Three short hose connections are needed on the extraction system of a coating machine. One sits on a thin shroud, 38.1 mm across with a 1.2 mm wall. Two sit on an extract pipe, 101.6 mm across with a 3.4 mm wall. All these parts are stainless and have a plain radial hole of 9.7 mm.

The hose is PTFE, 12 mm outside and 9 mm inside, and needs at least 25 mm to grip on. It carries air at 250 Pa below atmosphere, with traces of precursor vapour if a joint leaks. One hose also takes the puff of a relief valve at 20 mbar. Do not block the pipe's inside. The joint to shroud and pipe must be tight for the machine's life. That makes 30 a year.

With so little pressure, a plain piece of tube is enough; a barb would only narrow the bore. I saw it from 304L tube of 9.53 mm with a 0.9 mm wall, so the only work is two cuts and deburring.

The diameter suits both sides. In the 9.7 mm hole it leaves 0.17 mm in all, close enough for a TIG weld without much filler. The 9 mm hose must stretch by 0.53 mm to go over it, about 6%, and this makes the first grip. It will not last: PTFE creeps, and the stub is smooth. So each stub also needs a stainless hose clip, 10 to 16 mm, round the hose; without it the hose can slip off and let vapour into the room. The open bore is 7.7 mm.

The length is 35 mm. Set flush with the inside of the extract pipe, it stands 31.6 mm out; on the thin shroud it stands out a little more. Both exceed the 25 mm that the hose needs, so one length serves all three places.

The model, in build123d:

```python
"""Hose stub."""

from build123d import *

LINE_WALL = 0.9
HOSE_STUB_D = 9.53
HOSE_STUB_L = 35


def turned(profile, at=Location(), arc=360, mode=Mode.ADD):
    """Revolves (diameter, z) points about z."""
    with BuildSketch(Plane.XZ) as section:
        Polygon(*[(d / 2, z) for d, z in profile], align=None)
    revolve(at * section.sketch, Axis(at.position, Plane(at).z_dir), arc, mode=mode)


def sleeve(outer, bore, z0, z1, at=Location(), mode=Mode.ADD):
    turned([(bore, z0), (outer, z0), (outer, z1), (bore, z1)], at, mode=mode)


with BuildPart() as part:
    sleeve(HOSE_STUB_D, HOSE_STUB_D - 2 * LINE_WALL, 0, HOSE_STUB_L)

result = part.part
```
